This piece closes the rear end of a moving slide and passes on both end-stop blows. 1,500 a year, greased, indoors. x runs back from the slide's end face, y from its middle, z from the unit's base; points are (y, z) in mm.

Requirements:
- Fix to the slide: M4 threads at (±8.7, 34.5), 2 mm dowels at (±4, 36) standing 3 proud.
- Be struck from behind at (0, 31.5) by an absorber with a 10.6 mm nose.
- Carry an M12×1 absorber at (−10, 21.6), adjustable lengthwise. A lock plate lies on the front face below the slide; its M4 screw comes from behind at (1, 21.6).
- Each absorber takes 4 J over 14 mm.
- Stop two ball cages, 1.3 thick, centred at (±17, 34.5).
- Room: y ±17.8, z 28 to 40; between y −17.8 and 7 down to z 13.6, lower corners rounded 6.5 and 3.2, and the floor's edge at (7, 28) rounded 3.2; 17 long.

Every stroke ends in a blow on this piece: 4 J over 14 mm is 286 N on average. I mill it from C45 flat bar, because that steel can be induction hardened just where the rear absorber strikes, while the threads stay tough. Nickel plating protects the rest.

A plate on the slide's end takes the screws, and a lug hangs from it into the trough for the second absorber. The piece is 15 mm long, which gives 15 turns of M12×1 and leaves 2 mm of the room behind it.

The lug's outer wall round the thread is 1.4 mm, and it stays 0.6 mm above the trough floor. Below its bevels the plate is 34.8 mm wide: 0.4 mm clear of each side limit, yet wide enough to catch the cages. The top lies at 39.6 mm, below the limit of 40.

All three M4 heads are sunk, so the rear face stays flat.

The model, in build123d:

```python
"""End piece."""

from build123d import *

CLEAR = {4: 4.5, 5: 5.5}
LEAD_IN = 0.3
DOWEL_D, DOWEL_L, DOWEL_IN, DOWEL_SLIP = 2, 8, 5, 0.03  # ISO 8734 m6: snug in H7, sliding in the other piece, shut in by both
DOWEL_ROOM = 0.7  # under a dowel's end
CHANNEL_Z = 28  # floor under the slide
TROUGH_Y = 7
TROUGH_R = 3.2
ABSORBER_M = 12
RIDING_ABSORBER = (-10, 21.6)
PLATE_SCREW_M = 4
PLATE_SCREW_Y = 1
PLATE_SINK = 4.4
PLATE_SCREW = (PLATE_SCREW_Y, RIDING_ABSORBER[1])
END_L, END_W, END_TOP, END_REAR_EDGE = 15, 31.4, 39.6, 0.4  # its width is that of the flat top
END_WALL, END_PLAY = 1.4, 0.7  # round the absorber's thread, and to the channel
END_SHOULDER_Z = 37.4  # foot of the bevels; below it the end piece shuts the cages in
END_LUG_R, END_CORNER_R = 3.2, 2
LUG_R, LUG_Y = ABSORBER_M / 2 + END_WALL, TROUGH_Y - END_PLAY
END_SCREW_M = 4
END_SINK_D = 7.4
END_SINK = 7
END_SCREWS = [(side * 8.7, 34.5) for side in (-1, 1)]
END_DOWELS = [(side * 4, 36) for side in (-1, 1)]
FRONT = (-1, 0, 0)
BACK = (1, 0, 0)
FROM_TOP = (Align.CENTER, Align.CENTER, Align.MAX)


def at(normal, *point):
    """A place whose z points along the normal."""
    return Plane(point, z_dir=normal).location


def on_end(normal, x, points):
    """Places on the end face at x, from (y, z) points."""
    return Locations(*[at(normal, x, y, z) for y, z in points])


def hole(d, depth, lead=0.0):
    """A hole at each current place, with a chamfer at its mouth."""
    Cylinder(d / 2, depth, align=FROM_TOP, mode=Mode.SUBTRACT)
    if lead:
        Cone(d / 2, d / 2 + lead, lead, align=FROM_TOP, mode=Mode.SUBTRACT)


def dowel_hole(pressed):
    hole(DOWEL_D + (0 if pressed else DOWEL_SLIP), (DOWEL_IN if pressed else DOWEL_L - DOWEL_IN) + DOWEL_ROOM, LEAD_IN)


def rounded_outline(corners):
    """A sketch from corners (u, v) or (u, v, radius)."""
    with BuildSketch() as sketch:
        Polygon(*[c[:2] for c in corners], align=None)
        for u, v, radius in [c for c in corners if len(c) == 3]:
            fillet(sketch.vertices().sort_by_distance((u, v, 0))[0], radius)
    face = sketch.face()
    return face if face.normal_at().Z > 0 else -face


def end_piece_corners():
    """A plate on the slide's end, with a lug that hangs into the trough."""
    w, under = END_W / 2, CHANNEL_Z + END_PLAY
    near, bottom = RIDING_ABSORBER[0] - LUG_R, RIDING_ABSORBER[1] - LUG_R
    shoulder = [(-near, END_SHOULDER_Z), (w, END_TOP)]
    return [(near, bottom, LUG_R), (LUG_Y, bottom, END_LUG_R), (LUG_Y, under, TROUGH_R), (-near, under, END_CORNER_R), *shoulder, *[(-y, z) for y, z in reversed(shoulder)]]


with BuildPart() as end:
    extrude(Plane.YZ * rounded_outline(end_piece_corners()), amount=END_L)
    chamfer(end.faces().sort_by(Axis.X)[-1].edges(), END_REAR_EDGE)
    with on_end(BACK, END_L, [RIDING_ABSORBER]):
        hole(ABSORBER_M, END_L)
    with on_end(BACK, END_L, END_SCREWS):
        hole(END_SINK_D, END_SINK)
        hole(CLEAR[END_SCREW_M], END_L)
    with on_end(FRONT, 0, END_DOWELS):
        dowel_hole(pressed=False)
    with on_end(BACK, END_L, [PLATE_SCREW]):
        hole(END_SINK_D, PLATE_SINK)
        hole(CLEAR[PLATE_SCREW_M], END_L)

result = end.part
```
